Between the thigh socket and the knee of a prosthetic leg sits a coupling that lets the prosthetist tilt the socket and turn it.

With heights taken from the pyramid's seat on the knee:
- Below: a dome of 21.5 mm radius, centred 12.1 mm under the seat, with a four-sided post 20 mm across and 17 high. Tilt 7 degrees each way.
- Four M8 x 14 set screws, 90 degrees apart, press square on flanks that lean 14 degrees outward toward the top, 13 mm up and 7.75 mm from the axis.
- Above: the socket's anchor, internal thread M36 x 1.5, from 25.5 to 43 mm. The socket's turn is set in this thread, half a turn down at most, then clamped.
- Round the seat, a cover reaches 1.5 mm up outside a 22 mm radius, and a plug 5 mm up outside 25 mm.
- Bending up to 190 N m; sweat.

Make 3,000 a year, and keep them light.

The set screws press hard on a thin ring, and the thread must survive repeated fitting in sweat. I choose stainless 420, tempered to a yield strength of about 750 MPa, and turn it in two chuckings: threaded end with its bore, then the cup.

The cup has a 28 mm bore, which clears the post when tilted. Outside it starts at 38 mm across and curves out to 45, so its rim misses the cover at 7 degrees of tilt, yet the M8 threads have 8 mm of wall. Four pockets between the screws take out metal that carries little.

The shoulder lies at 24.5 mm, 1 mm under the anchor. Half a turn down uses 0.75 of that. The M36 x 1.5 thread ends at 42 mm and engages over 14.5.

Its relief, 33.6 mm across with round corners, is the thin place over a 29.5 mm bore: 190 N m on 1,511 mm³ make 126 MPa. Above it the bore widens to 32.5 mm to save weight, as the anchor takes over the load.

The model, in FreeCAD:

```python
"""Socket adapter."""

import math
import FreeCAD as App
import Part
from FreeCAD import Vector

RELIEF_CORNER = 1  # radius in the relief of a thread that carries the wearer
DOME_R, DOME_FOOT, DOME_LAND = 21.5, 17.2, 0.8
DOME_CENTRE = DOME_LAND - math.sqrt(DOME_R**2 - DOME_FOOT**2)
PYRAMID_NECK = 12.3
PYRAMID_FLANK = 14
PYRAMID_ROOT = 6.6
PYRAMID_GRIP = 13
SET_SCREW = 8
SET_TURNS = (0, 90, 180, 270)
CUP_BORE, CUP_SEAT = 28, 31
CUP_POCKETS = (20, 18.5, 12, 20)  # between the set screws: the cutter's size, reach from the axis, lower and upper end


def on_dome(r):
    return r, DOME_CENTRE + math.sqrt(DOME_R**2 - r * r)


CUP_LIP = on_dome(CUP_SEAT / 2)[1]
CUP = [on_dome(CUP_SEAT / 2), (*on_dome(CUP_BORE / 2), DOME_R)]
ANCHOR_THREAD = 36
ADAPTER_D, ADAPTER_SHOULDER, ADAPTER_TOP, ADAPTER_RELIEF = 45, 24.5, 42, (33.6, 3)
ADAPTER_BORE = (29.5, 32.5)  # under the thread's two ends
ADAPTER_OUT = [(19, CUP_LIP), (ADAPTER_D / 2, 15.5, 25), (ADAPTER_D / 2, ADAPTER_SHOULDER - 1.5), (ADAPTER_D / 2 - 1.5, ADAPTER_SHOULDER),
               (ANCHOR_THREAD / 2, ADAPTER_SHOULDER), (ANCHOR_THREAD / 2, ADAPTER_TOP - 0.8), (ANCHOR_THREAD / 2 - 0.8, ADAPTER_TOP)]
ADAPTER_IN = [*CUP, (CUP_BORE / 2, CUP_POCKETS[3]), (ADAPTER_BORE[0] / 2, ADAPTER_SHOULDER), (ADAPTER_BORE[0] / 2, ADAPTER_SHOULDER + 5), (ADAPTER_BORE[1] / 2, ADAPTER_TOP)]


def polar(r, degrees):
    return r * math.cos(math.radians(degrees)), r * math.sin(math.radians(degrees))


def flank(turn):
    """The middle of one of a pyramid's flanks, and the direction out of it: a set screw's tip bears here."""
    lean = math.radians(PYRAMID_FLANK)
    half = PYRAMID_NECK / 2 + (PYRAMID_GRIP - PYRAMID_ROOT) * math.tan(lean)
    return Vector(*polar(half, turn), PYRAMID_GRIP), Vector(*polar(math.cos(lean), turn), -math.sin(lean))


def outline(points):
    """A closed face through the points (x, z); a third number is the radius of the arc that leads to its point, positive if it turns left."""
    edges = []
    for a, b in zip(points, [*points[1:], points[0]]):
        start, end = Vector(a[0], 0, a[1]), Vector(b[0], 0, b[1])
        chord = end - start
        if len(b) > 2:
            sagitta = abs(b[2]) - math.sqrt(b[2]**2 - (chord.Length / 2)**2)
            bulge = math.copysign(sagitta, b[2]) / chord.Length
            middle = (start + end) * 0.5 + Vector(chord.z, 0, -chord.x) * bulge
            edges.append(Part.Arc(start, middle, end).toShape())
        elif chord.Length > 1e-6:
            edges.append(Part.LineSegment(start, end).toShape())
    return Part.Face(Part.Wire(edges))


def turned(outside, inside):
    """Half the section of a turned piece, from its outside and its bore, each (radius, z) from the bottom up."""
    back = [(*p[:2], -q[2]) if len(q) > 2 else p[:2] for p, q in zip(inside[::-1], [(), *inside[:0:-1]])]
    return outline([*outside, *back])


def revolved(face):
    return face.revolve(Vector(0, 0, 0), Vector(0, 0, 1), 360)


def relief(shoulder, way, root, width, rim):
    """A thread's relief beside a shoulder, on that side of it, with round corners."""
    r, far = RELIEF_CORNER, shoulder + way * width
    floor = [(root / 2 + r, shoulder), (root / 2, shoulder + way * r, -way * r), (root / 2, far - way * r), (root / 2 + r, far, -way * r)]
    return revolved(outline([(rim / 2 + 1, shoulder), *floor, (rim / 2 + 1, far)]))


def set_screw_holes():
    return [Part.makeCylinder(SET_SCREW / 2, 20, *flank(turn)) for turn in SET_TURNS]


def cup_pockets():
    """They take out the metal that the set screws don't need."""
    d, reach, low, high = CUP_POCKETS
    return [Part.makeCylinder(d / 2, high - low, Vector(*polar(reach - d / 2, turn + 45), low)) for turn in SET_TURNS]


adapter = revolved(turned(ADAPTER_OUT, ADAPTER_IN))
adapter = adapter.cut(relief(ADAPTER_SHOULDER, 1, *ADAPTER_RELIEF, ANCHOR_THREAD)).removeSplitter()
for tool in cup_pockets() + set_screw_holes():
    adapter = adapter.cut(tool)

result = adapter.removeSplitter()
Part.show(result)
```
